This part holds the fixed contacts of a four-pole, 400 V, 45 A contactor and keeps the poles' arcs apart; 6,000 a year. Datum: the middle of its underside, which lies on an 85 x 61 mm base with screws at (37, 25.5) and (-37, -25.5) and stops the returning magnet core. Poles are 16 mm apart. Each has two contacts, 2.5 thick, 10 wide and 11 at the terminal end, with top faces at 5, fixing screws 34.5 and M5 terminal screws 45 from the middle; screw ends reach 5 below the datum and must be covered. A carrier, 71 x 7 mm, slides 6 mm down through the middle, with a finger 4 x 7 out of both ends, which starts level with the underside. An arc cover closes the top at 33, with screws at (36.7, 11) and (-36.7, -11). Over each contact it carries two arc splitters, 1 thick and 13 wide, with undersides at 6.5 and 9.5 and inner edges 16.5 from the middle; they must not slip inward. A microswitch mounts on a plane at x = 49, with holes at (y, z) = (-2, 21.1) and (20.2, 10.8).

Arcs, live screws and a sliding carrier call for one rigid insulating piece, so I mould it in glass-filled, flame-retardant PA6.

On a 2.5 mm floor stand five partitions at 16 mm pitch, 118 mm long, and two end walls. The partitions are 2.4 mm thick at the foot and 1.9 at the top, for draft. Their feet are rounded to 1.2, which leaves 11.2 mm of flat floor for the 11 mm contact ends. Small ribs 10.3 apart keep each contact straight.

Hexagon pockets hold the M5 terminal nuts from above, flush with the floor. Blind bosses reach 7.5 mm below the underside and cover the ends of the live screws.

The carrier's slot measures 72 x 7.85 at the top and narrows by draft to 71.4 x 7.3 at the bottom, where it guides. Notches in the end walls let its finger out. Two pillars take the cover's screws, and two bosses on one end wall carry the microswitch; a slide forms those.

The model, in CadQuery:

```python
"""Contact housing."""

import cadquery as cq
from math import cos, radians, tan

DRAFT, WALL, PILOT = 0.5, 2.5, 2.4
ROOT, SHUT_OFF = WALL / 2, 3  # depth of the screw heads' seats, past the walls' rounded feet; lean where a mould's halves shut on each other
POLE = 16
PARTITION = 2.4
POLES = [(i - 1.5) * POLE for i in range(4)]
HOUSING = (85, 61)
BLOCK = (4 * POLE + PARTITION, 118)
CONTACT_T = 2.5
LINK_W = 10
FIXING_Y = 34.5
SCREW_Y = 45
BAR = 7
FINGER_W = 4
FINGER_T = 7
CHAMBER = 33
SPLITTER_Y = 16.5
SPLITTER_Z = (1.5, 4.5)
DECK_SCREWS, ROOF_SCREWS = ([(x, y), (-x, -y)] for x, y in ((37, 25.5), (36.7, 11)))
NUTS, FIXINGS = ([(x, side * y) for x in POLES for side in (1, -1)] for y in (SCREW_Y, FIXING_Y))  # both ends of each pole
NUT_FLATS, NUT_H = 8, 4.7  # ISO 4032 M5
MICRO_HOLES = [(-2, 13.1), (20.2, 2.8)]
PLUNGER = 2.8
PRESSED = 1.8
AUX_SEAT = 49
AUX_SCREWS = [(y, FINGER_T + PLUNGER - PRESSED + below) for y, below in MICRO_HOLES]


def both_sides(half):
    return half + [(-x, y) for x, y in reversed(half)]


def level(z):
    return cq.Workplane("XY", origin=(0, 0, z))


def hexagons(points, flats):
    """Hexagons of a given width over flats, with a corner on +x."""
    return points.polygon(6, flats / cos(radians(30)))


def cones(points, radius, end_radius, length):
    """Cones that start at the workplane's points and run along its normal, or against it if length is negative."""
    cone = cq.Solid.makeCone(
        radius, end_radius, abs(length), cq.Vector(0, 0, 0), cq.Vector(0, 0, 1 if length > 0 else -1)
    )
    return points.eachpoint(lambda loc: cone.moved(loc), True)


def drafted_pins(points, radius, length):
    """Round pins, drafted from the workplane."""
    return cones(points, radius, radius - abs(length) * tan(radians(DRAFT)), length)


def pilots(points, depth):
    """Cored holes for 2.9 mm thread-forming screws."""
    return cones(points, PILOT / 2 + depth / 200, PILOT / 2 - depth / 200, -depth)


end = (HOUSING[0] - PARTITION) / 2
walls = [-end, *[i * POLE for i in range(-2, 3)], end]

housing = (
    cq.Workplane("XY")
    .box(*HOUSING, WALL, centered=(True, True, False))
    .union(cq.Workplane("XY").box(*BLOCK, WALL, centered=(True, True, False)))
    .union(level(WALL).rect(*HOUSING).extrude(CHAMBER - WALL, taper=DRAFT))
    .union(level(WALL).rect(*BLOCK).extrude(CHAMBER - WALL, taper=DRAFT))
)

for left, right in zip(walls, walls[1:]):  # these leave five partitions and two end walls
    half = (right - left - PARTITION) / 2
    trough = (
        cq.Workplane("XZ", origin=((left + right) / 2, BLOCK[1], WALL))
        .polyline(both_sides([(half, 0), (half + CHAMBER * tan(radians(DRAFT)), CHAMBER)]))
        .close()
        .extrude(2 * BLOCK[1])
        .edges("|Y and <Z")
        .fillet(PARTITION / 2)
    )
    housing = housing.cut(trough)

# seats for the screws' heads
housing = housing.cut(level(WALL).pushPoints(DECK_SCREWS).circle(2.9).extrude(ROOT))

# these guide the carrier's ends
guides = [(-(HOUSING[0] - 8) / 2, 0), ((HOUSING[0] - 8) / 2, 0)]
housing = housing.union(level(WALL).pushPoints(guides).rect(7, 2.4).extrude(CHAMBER - WALL, taper=DRAFT))
housing = housing.union(level(WALL).pushPoints(ROOF_SCREWS).rect(9, 6.5).extrude(CHAMBER - WALL, taper=DRAFT))

# ribs that key the fixed contacts and keep the splitters home
ribs = [
    (x + side * (LINK_W + 2.5) / 2, y)
    for x in POLES
    for side in (-1, 1)
    for y in (SPLITTER_Y - 1.2, 1.2 - SPLITTER_Y)
]
housing = housing.union(
    level(WALL).pushPoints(ribs).rect(2.2, 2).extrude(CONTACT_T + SPLITTER_Z[-1] + 2, taper=DRAFT)
)

# the carrier's guide
housing = housing.cut(level(CHAMBER).rect(4 * POLE + BAR + 1, BAR + 0.85).extrude(-CHAMBER, taper=DRAFT))

# lets the carrier's fingers out through the housing's end walls
housing = housing.cut(level(0).rect(HOUSING[0] + 2, FINGER_W + 1.3).extrude(FINGER_T + 0.3, taper=SHUT_OFF))

# pockets for the terminal nuts
housing = housing.union(hexagons(level(0).pushPoints(NUTS), NUT_FLATS + 3.4).extrude(-4.2, taper=DRAFT))
for places, radius in ((NUTS, 4.3), (FIXINGS, 3)):  # blind bosses cover the live screws' ends
    housing = housing.union(drafted_pins(level(0).pushPoints(places), radius, -7.5))
housing = (
    housing.cut(pilots(level(WALL).pushPoints(FIXINGS), 8.5))
    .cut(drafted_pins(level(0).pushPoints(NUTS), 5.6 / 2, -6))
    .cut(hexagons(level(WALL).pushPoints(NUTS), NUT_FLATS + 0.3).extrude(-NUT_H - 0.2, taper=DRAFT))
    .cut(drafted_pins(level(0).pushPoints(ROOF_SCREWS), 1.9, CHAMBER - 10))
    .cut(pilots(level(CHAMBER).pushPoints(ROOF_SCREWS), 10))
    .cut(level(0).pushPoints(DECK_SCREWS).circle(3.2 / 2).extrude(WALL))
)

# switch bosses
aux_seat = cq.Workplane("YZ", origin=(AUX_SEAT, 0, 0)).pushPoints(AUX_SCREWS)
housing = housing.union(cones(aux_seat, 3, 3.2, -7.5)).cut(pilots(aux_seat, 6.5))

result = housing
```
